- Carries 10 A at 13.56 MHz from a hot electrode to two flexible earth ropes, past a ceramic arm. Vacuum, fluorine plasma; 475 °C at one end, about 170 °C at the other.
- Datum: centre of the electrode's boss end; y to the ropes, z up during assembly. In use the whole is turned over and z points down.
- Start: an aluminium neck at y = 9, 4 mm wide, bored 2.4 mm, bore axis at z = 2.3; to be welded.
- The arm's channel is 4.4 mm wide with its roof at z = 4.7. A ceramic insulator fills it up to z = 0 and must not be pressed.
- From y = 131 a metal slot, 7 mm wide, offers a rest at z = 4.3. Beyond y = 143.5 the roof is at z = 7.
- Ropes of 3.7 and 2.3 mm lie side by side and are welded over 7 mm, ending near y = 147.
- The part must be free to grow lengthwise. 300 a year.

At this frequency current keeps to a skin about 0.03 mm deep, so a tube does the work of a rod with less weight. I use 3003-H14 tube, 4 × 0.8 mm: it matches the neck at the weld and is one of the softer alloys, which helps when the end is flattened.

It runs straight from y = 9 to y = 154. Its underside stays 0.3 mm above the insulator, and its top just reaches the rest at z = 4.3. There it slides, as the 145 mm length grows by about 1 mm.

The last 9 mm is pressed to a tab 1.6 mm thick, which gives the ropes a flat to be welded on. At that thickness the tube's 8.0 mm² of metal makes it 5.4 mm wide; a tab of 5.8 mm would need 8.7 mm². The ropes touch the tab along lines 2.9 mm apart, so the 3.8 mm between its round edges takes both. The tab lies level with the tube's underside, so the thicker rope still passes 1.4 mm under the roof.

The closed tube would trap air, so 1.2 mm holes at y = 15 and y = 126 let it pump out. The tab stays bare when the rest is anodised.

The part in FreeCAD (millimetres):

```python
"""Ground tube. The outer end is pressed flat, as a tab for the cable's weld.
Here z = 0 is the tube's axis, which lies at z = 2.3 from the brief's datum; x and y are the same."""

import FreeCAD as App
import Part
from FreeCAD import Vector

BOSS_D = 18
TUBE_D, TUBE_WALL, TUBE_FROM, TUBE_TO = 4, 0.8, BOSS_D / 2, 154
TUBE_FLAT, TUBE_FLAT_W = 9, 5.4
VENT_D, VENT_YS = 1.2, (15, 126)  # let the tube pump out

taper, flat_t = 1.2 * TUBE_D, 2 * TUBE_WALL
along = Vector(0, 1, 0)
flat_from = TUBE_TO - TUBE_FLAT
taper_from = flat_from - taper

start = Vector(0, TUBE_FROM, 0)
tube = Part.makeCylinder(TUBE_D / 2, taper_from - TUBE_FROM, start, along)
bore = Part.makeCylinder(TUBE_D / 2 - TUBE_WALL, taper_from - TUBE_FROM, start, along)
tube = tube.cut(bore)

# The tab's section is a slot, level with the underside of the tube
x = (TUBE_FLAT_W - flat_t) / 2
low = -TUBE_D / 2
mid, top = low + flat_t / 2, low + flat_t
a, b = Vector(-x, flat_from, top), Vector(x, flat_from, top)
c, d = Vector(x, flat_from, low), Vector(-x, flat_from, low)
flat = Part.Wire([
    Part.LineSegment(a, b).toShape(),
    Part.Arc(b, Vector(TUBE_FLAT_W / 2, flat_from, mid), c).toShape(),
    Part.LineSegment(c, d).toShape(),
    Part.Arc(d, Vector(-TUBE_FLAT_W / 2, flat_from, mid), a).toShape(),
])

# Circle across the tube, with its seam at the top
circle = Part.Wire([Part.makeCircle(TUBE_D / 2)])
circle.Placement = App.Placement(
    Vector(0, taper_from, 0), App.Rotation(Vector(1, 1, 1), -120)
)

transition = Part.makeLoft([flat, circle], True, False)
tab = Part.Face(flat).extrude(along * TUBE_FLAT)
tube = tube.multiFuse([transition, tab]).removeSplitter()

vents = [
    Part.makeCylinder(VENT_D / 2, 2 * TUBE_D, Vector(0, y, -TUBE_D)) for y in VENT_YS
]
result = tube.cut(vents)
Part.show(result)
```
